Design the side wall of a welded box column that carries a welding gun on a workshop stand. Two are used per stand, 120 a year.

Datum: the base plate's top, directly below the rear face of the gun's flange. The base plate runs from 810 mm ahead to 390 mm behind. The flange is 204 mm square, upright, with its centre 1,077 mm up. The wall is welded to both. Folded walls of 6 mm sheet, bent to 9 mm inside radius, close the box at front and back. Flange screws enter from behind, 86 mm either side of the middle, so the column may be 150 mm wide at most.

The gun weighs 100 kg, centred about 450 mm ahead of the flange, and someone may press down with 500 N at 1,205 mm ahead. Ahead of the flange's rear face, stay below 600 mm for hoses. Indoor workshop; hands touch the edges.

The worst section is at the inner corner between head and post, 228 mm behind the flange. The two loads make 0.67 + 0.72 = 1.39 kN m there, about 0.7 kN m a side. The plate is 135 mm deep and 6 mm thick: 0.7 kN m / 18,200 mm³ = 38 MPa, without any help from the folded walls. Mild steel S235 is ample, and it welds and paints well.

The outline is laser-cut in one piece, so the bent column needs no joint between post and head. The foot is 598 mm long and spreads the moment along the base plate. It starts 258 mm ahead of the flange, under the gun, and the front edge leans back from there to keep the hose space free.

Corners follow the folded walls: 9 mm where the outline turns inward, 15 mm where it turns outward, which is the sheet's inside radius plus its thickness. All edges are broken by 0.5 mm on both faces for the hands.

The model, in CadQuery:

```python
"""Column side, lying flat: x runs to the rear, y up, z through the sheet. The brief's datum is at x = 680, y = 230."""

import cadquery as cq

DRESSED = 0.5  # the cut edges of the base plate and the column's sides are broken so far
BASE_TOP = 230
COLUMN_T = 6
COLUMN_R = 9
COLUMN_FRONT = [(422, BASE_TOP), (908, 1215), (680, 1215)]  # from the base up to the flange
COLUMN_BACK = [(1020, BASE_TOP), (877, 838), (1090, 1205), (1090, 1350), (680, 1350)]

outer = COLUMN_R + COLUMN_T
side = (
    cq.Workplane("XY")
    .polyline([COLUMN_FRONT[0], *COLUMN_BACK, COLUMN_FRONT[2], COLUMN_FRONT[1]])
    .close()
    .extrude(COLUMN_T)
)
for (x, y), radius in [
    (COLUMN_BACK[1], COLUMN_R),
    (COLUMN_BACK[2], outer),
    (COLUMN_BACK[3], outer),
    (COLUMN_FRONT[1], COLUMN_R),
]:
    side = side.edges(cq.selectors.NearestToPointSelector((x, y, COLUMN_T / 2))).fillet(radius)
side = side.faces("|Z").edges().chamfer(DRESSED)

result = side
```
